A floor console has a sloping operator's box on top, and this is the box's rear wall. Work in the plane of the slope, from the middle of its lower edge.

The box's side walls stand 500 mm apart over their outsides and run up 310 mm. Between them the top is an arch that rises 70 mm more, and a flat floor runs along the lower edge. All are thin steel sheets welded to this wall's edge. The cabinet below is open under the slope, over its full width and from 0 to 122 mm up; the wall is welded over that opening and overhangs above it.

Cables from a screen and three buttons pass from cabinet to box about 70 mm up, at up to 155 mm right of the middle and 15 mm left. Operators lean on the upper edge with about 100 N. Painted, indoors, 60 a year.

The neighbours give the outline: 500 wide, 310 up the sides and 380 at the crown. What remains open is the thickness and the cable opening.

The wall is 2 mm DC01, laser cut flat, with no bends. Leaning on the top edge puts 100 N some 258 mm above the cabinet, or 26 N m. A single sheet would flex, but with sides, floor, arch and front welded on it is one wall of a closed box.

The opening is 420 x 85 mm, from 20 to 105 mm up. It takes in every cable position and leaves room to reach through when wiring. It also leaves 20 mm of sheet below, 17 mm above up to the cabinet's upper edge and 40 mm at each side for the welds. Its corners have a 10 mm radius, but that does not blunt the edge of the 2 mm sheet, which would chafe the cables. So the edge is deburred before coating, and about 1 m of push-on rubber edge trim goes round the opening before wiring. Powder coating follows after welding.

The part in CadQuery (millimetres):

```python
"""Desk back."""

import cadquery as cq

CONSOLE_W = 500
DESK_H = 310
DESK_ARCH = 70
DESK_T = 2

half = CONSOLE_W / 2

desk = (
    cq.Workplane("XY")
    .moveTo(-half, DESK_H)
    .lineTo(-half, 0)
    .lineTo(half, 0)
    .lineTo(half, DESK_H)
    .threePointArc((0, DESK_H + DESK_ARCH), (-half, DESK_H))
    .close()
    .extrude(DESK_T)
)

opening = (
    cq.Workplane("XY")
    .center(0, (20 + 105) / 2)
    .rect(2 * 210, 105 - 20)
    .extrude(DESK_T)
    .edges("|Z")
    .fillet(10)
)

result = desk.cut(opening)
```
